Eight M4 screws of class 12.9 clamp a robot's elbow to its reducer. Their heads would sink into the cast aluminium, and this part prevents that.

- Elbow wall: 4.5 mm thick, with eight 4.5 mm holes on a 26 mm circle. A 3 mm locating pin on the same circle ends 0.5 mm below the surface and may be covered.
- Seat on the wall: flat, 32 mm across, 0.5 mm proud of the casting round it.
- Access: only through a 34 mm port in line with the seat.
- Screws: 12 mm long, heads 7 mm across, tightened to 4 N m, about 5 kN each. At least 5 mm must engage in the reducer.
- Keep the mean pressure on the aluminium under 120 MPa.

The joint reverses at up to 56 N m and must not lose its clamping force. 800 a year.

Bare heads have π/4 × (7² − 4.5²) = 22.6 mm² each, of which 1.4 mm² would hang over the edge of the seat. They would press on the other 21.2 mm², or 236 MPa at 5 kN. That is nearly twice what the wall may bear.

One steel ring under all eight heads spreads the load. It is 33 mm outside and 18 mm inside, and overhangs the seat by 0.5 mm all round. With the bore's 0.3 mm chamfer and all holes taken out it bears on about 398 mm². The mean pressure falls to 40 000 / 398 = 100.5 MPa. One ring is also easier to place through a deep port than eight washers.

The outside just passes the 34 mm port and reaches the outer edge of the heads. The bore stays 0.5 mm inside their inner edge, so each head is carried except over the ring's 0.3 mm outer chamfer.

At 2 mm thick, the ring and wall use 6.5 mm of the screw and leave 5.5 mm in the reducer. I turn it from C45, drill eight 4.5 mm holes in a jig, and blacken it.

The part in CadQuery (millimetres):

```python
"""J3 clamp ring."""

import cadquery as cq

CLEAR = {3: 3.4, 4: 4.5, 5: 5.5, 6: 6.6, 8: 9}
opcd, on, om = 26, 8, 4
across, bore, thick = 33, 18, 2
c = 0.3

result = (
    cq.Workplane("XY")
    .circle(across / 2)
    .circle(bore / 2)
    .extrude(thick)
    .edges("%CIRCLE")
    .chamfer(c)
    .faces(">Z")
    .workplane(origin=(0, 0, 0))
    .polarArray(opcd / 2, 0, 360, on)
    .hole(CLEAR[om])
)
```
